A drone's wing flap swings 45° down about its upper edge, and this piece is its whole hinge. Wing and flap are both covered in polyester film and lie flush on top, with a 1 mm gap between them. The hinge line is 338 mm long and swept 27° to the span; the flap's ends are cut along the direction of flight. A control horn with a foot 14 mm wide, set along the direction of flight and rounded to 4 mm at its corners, stands on the flap, 181 mm outboard of its inner end measured along the span, and starts 5 mm behind the hinge. If the flap jams at full throw, the servo's rod pushes it away from the wing with about 65 N. The gap must stay shut to air and rain. With two flaps per aircraft, 40 are needed a year.

A continuous strip of tape hinges the flap and seals the gap at once, with no pins to line up along 338 mm. I use self-adhesive polyester, 0.075 mm thick, because it bends freely and sticks film to film. It is cut flat by laser. A right flap's strip, turned over, has the left flap's outline, but its adhesive faces up. So all 40 are cut from one outline, but the film lies on the laser both ways up: 20 are cut with the adhesive underneath, for right flaps, and 20 with the adhesive and its liner on top. Turned over, these fit the left flaps with the adhesive underneath.

The strip is 24 mm wide, 12 mm on each side of the hinge. If only 100 mm of its length near the horn took the 65 N, the film would see 65 / (100 x 0.075) = 9 MPa. On the flap, the notch for the horn takes 20 mm of that length and half the gap takes 0.5 mm of the width, so the film there would see 65 / (80 x 0.075) = 11 MPa and the adhesive 65 / (80 x 11.5) = 0.07 N/mm².

On the flap's side a notch 18 mm wide leaves 2 mm free at each side of the horn's foot, which can then be glued straight to the flap. The notch stops 2 mm behind the hinge, so the bending line itself runs through unbroken. The ends follow the flap's own ends.

CAD program (CadQuery, mm):

```python
"""Flap tape for the right wing, its sticky face on z = 0; the left wing's is cut with that face on top, and turned over.

The origin is on the hinge at the flap's inner end, with x aft and y outboard.
"""

import cadquery as cq

FILM = 0.075  # polyester laminating film and hinge tape, 3 mil
ROOT, TIP, LEAD, SPAN, HINGE = 604, 244, -107, 928, 85  # chords to the sharp edge, x of the tip's leading edge, span, hinge ahead of the sharp edge
DECK_SLOPE = 0.135
TAPE_W = 24
HORN_H = 44
HORN_T = 3
BALL_FOOT = 4.5
START, END, ROD_Y, HORN_X = 4, 306, 194, 5  # span of the surface, pushrod, horn behind the hinge


def between(a, b, share):
    return a + (b - a) * share


def chord_at(y):
    return between(ROOT, TIP, y / SPAN)


def sharp_edge_x(y):
    return LEAD * y / SPAN + chord_at(y)


def hinge_x(y):
    return sharp_edge_x(y) - HINGE


def on_deck(x, y):
    """The point of the flat upper side over x, y."""
    return cq.Vector(x, y, DECK_SLOPE * (sharp_edge_x(y) - x))


def deck(x, y):
    """A plane on the skin of the flat upper side, its x along the chord."""
    origin = on_deck(x, y)
    aft, out = on_deck(x + 1, y) - origin, on_deck(x, y + 1) - origin
    normal = aft.cross(out).normalized()
    return cq.Plane(origin + normal * FILM, aft, normal)


def surface_run():
    """The hinge line as a vector in the surface's own frame."""
    inner, outer = [deck(hinge_x(y), y) for y in (START, END)]
    return inner.toLocalCoords(outer.origin)


def horn_spot():
    """The front of the horn's foot in the surface's own frame."""
    run = surface_run()
    lean = HORN_H * deck(0, 0).zDir.y
    spot = run * ((ROD_Y - BALL_FOOT - HORN_T / 2 - lean - START) / (END - START))
    return cq.Vector(round(spot.x + HORN_X, 1), round(spot.y, 1), 0)


def tape_outline():
    """The tape on the stiff side and on the moving side of the hinge, with a notch for the horn."""
    run, horn = surface_run(), horn_spot()
    edge = lambda y, behind: (run.x * y / run.y + behind * run.Length / run.y, y)
    notch = [edge(horn.y - 9, TAPE_W / 2), edge(horn.y - 9, 2), edge(horn.y + 9, 2), edge(horn.y + 9, TAPE_W / 2)]
    return [edge(0, -TAPE_W / 2), edge(0, TAPE_W / 2), *notch, edge(run.y, TAPE_W / 2), edge(run.y, -TAPE_W / 2)]


tape = cq.Workplane("XY").polyline(tape_outline()).close().extrude(FILM)

result = tape
```
